Each joint drive of a walking exoskeleton pushes its crank through a pair of links. We need the pin that joins both links to the crank, and likewise to the sliding carriage.

- The middle member is 12 mm thick, with a 7.95 mm reamed bore in which the pin must not turn.
- A link 4 mm thick runs on each side, from 6.3 to 10.3 mm off the centre plane, on lined bushes of 8 mm bore.
- The links must not slide off.
- Everything passes through a slot with walls 13.1 mm either side of the centre plane.
- Worst load: 6.3 kN, shared by the two links, when a brake holds a limp wearer. The links swing to and fro at every step.
- The pin goes in from one side.
- Indoors, run dry. 800 a year.

One diameter does both jobs. A 7.975 mm journal is 0.025 mm tight in the 7.95 bore and 0.025 mm free in the 8 mm bushes, so the pin is turned to a single size along its length and needs no step.

Each link puts 3.15 kN on the pin, 2.3 mm out from the middle member's face. That bends it with 7.2 Nm, or 145 MPa on 49.8 mm³, and shears it at 63 MPa. Quenched and tempered 42CrMo4 carries this easily. I black it against rust.

An 11 mm head, 1.7 mm thick, keeps one link on. At the other end a groove 0.75 mm wide and 6 mm in diameter takes a retaining clip. Head and groove both start 10.5 mm from the centre, which leaves each link 0.5 mm of side play in all. The ends reach 12.2 and 12.5 mm, inside the 13.1 mm walls, and the plain end is chamfered to start the press fit.

The part in FreeCAD (millimetres):

```python
"""Link pin."""

import FreeCAD as App
import Part
from FreeCAD import Vector

LINK_JOURNAL = 7.975


def spin(profile):
    """Revolves a profile of (diameter, z) about z."""
    points = [Vector(d / 2, 0, z) for d, z in profile]
    face = Part.Face(Part.makePolygon(points + points[:1]))
    return face.revolve(Vector(0, 0, 0), Vector(0, 0, 1), 360)


LINK_PIN = [(0, -12.2), (11, -12.2), (11, -10.5), (LINK_JOURNAL, -10.5), (LINK_JOURNAL, 10.5), (6, 10.5), (6, 11.25), (LINK_JOURNAL, 11.25), (LINK_JOURNAL, 12.1), (7.2, 12.5), (0, 12.5)]

result = spin(LINK_PIN)
Part.show(result)
```
